You're designing the sliding key that stops a prosthetic shin from turning against its socket. Radii are from the leg's axis, heights from the push pin's centre line.

The key lives in a slot in the upper disc: 8.08 mm wide, outer end at radius 23 with 1.6 mm corners, roof at +3.1, mouth at -2.7. Locked, it also stands in a notch in the lower flange: 8.08 mm wide, from radius 20.3 outward, top at -3.0, floor at -7.2. Pressed 3 mm inward, it must run free in a round track between radii 15.8 and 20.3.

The pin has an M3 end, 3.9 mm long, and a shoulder that seats on the key's outer face. Locked, the joint takes 50 Nm. It must never wedge. 400 a year.

At the notch, 50 Nm becomes 2.4 kN, which acts about 2.25 mm below the disc. A key 8 mm wide and 4 mm thick bends with some 140 MPa.

Contact is harsher. The flat flank in the notch is only about 1.5 x 3.9 mm, so it presses with roughly 410 MPa. That asks for stainless 420, milled, hardened and ground.

The outer corners are rounded to 1.6 mm. They fit the slot's end, and square ones would reach radius 20.4 when pressed and scrape the track. The flanks are parallel, and the slot's end stops the key, so it can't wedge. The price is 0.08 mm of play in slot and notch.

It stands 9.9 mm high, 0.1 mm under the roof and 0.3 mm over the floor. An M3 thread goes right through for the pin.

CAD program (CadQuery, mm):

```python
"""Lock finger. Along x from the rotator's axis, with z = 0 on the lock pin."""

import cadquery as cq

TRACK_FLOOR = 13.3
LOCK_Z = 20.5
FINGER_W, FINGER_T, FINGER_R, FINGER_FROM, FINGER_TO = 8, 4, 23, TRACK_FLOOR + 0.3, 23.5  # a hardened key: 50 Nm bend it with 140 MPa
SLOT_CORNER = 1.6
LOCK_M = 3

finger = (
    cq.Workplane("XY", origin=(FINGER_R - FINGER_T, 0, FINGER_FROM - LOCK_Z))
    .box(FINGER_T, FINGER_W, FINGER_TO - FINGER_FROM, centered=(False, True, False))
    .edges("|Z and >X")
    .fillet(SLOT_CORNER)
    .cut(cq.Workplane("YZ").circle(LOCK_M / 2).extrude(FINGER_R))
)

result = finger
```
